A rack server hangs in its slide rails by eight of these, four on each side wall. Take the wall's outer face as datum. The wall is 1.0 mm galvanised steel with a 3.1 mm hole. Outside it lies the rail's inner strip, 1.5 mm thick, with a slot 4.5 mm wide and open at the top. The part drops into it, and the strip must not slip off outward. The rack's posts begin 4 mm out from the wall. Inside the wall only 1.1 mm is free, because a power supply slides past. The filled server weighs 20 kg. Assume that four of the eight carry it and double that for knocks, so 98 N downward on one. It must never turn loose in service. Indoor air, dry. We need 24,000 a year.

The strip needs a neck to sit on and a head to keep it there. The neck is 4.2 mm across in the 4.5 mm slot and 1.7 mm long, so the 1.5 mm strip has 0.2 mm of play. The head is 7 mm across, overlaps the slot by 1.25 mm a side and is 1.2 mm thick. The stud ends 2.9 mm out, inside the 4 mm limit.

A screw could work loose and its end would need room inside, so I rivet the stud. A 3 mm tail passes through the wall and is upset to 4.2 x 0.4 mm, inside the 1.1 mm allowed. The neck's shoulder bears on the outer face. At 98 N the tail sees 98 / 7.1 = 14 MPa in shear, and the hole's edge 98 / (3 x 1) = 33 MPa.

At 24,000 a year it is cold-headed from C10C, which is soft enough to upset, and zinc-plated. Plain steps without undercuts suit the heading dies.

CAD program (CadQuery, mm):

```python
"""Rail stud. A mushroom stud, riveted into a sheet that lies under z = 0."""

import cadquery as cq

PAN_T = 1.0
STUD_NECK = 4.2
STUD_TAIL = 3
RAIL_STUD = (PAN_T, 1.7, 7, 1.2)

sizes = RAIL_STUD
as_set = True

grip, neck, head, high = sizes
stud = (
    cq.Workplane("XY")
    .circle(STUD_NECK / 2)
    .extrude(neck)
    .faces(">Z")
    .workplane()
    .circle(head / 2)
    .extrude(high)
)
tail = cq.Workplane("XY").circle(STUD_TAIL / 2).extrude(-(grip + (0.4 if as_set else 0.8)))
stud = stud.union(tail)
if as_set:
    stud = stud.union(cq.Workplane("XY", origin=(0, 0, -grip)).circle(4.2 / 2).extrude(-0.4))

result = stud
```
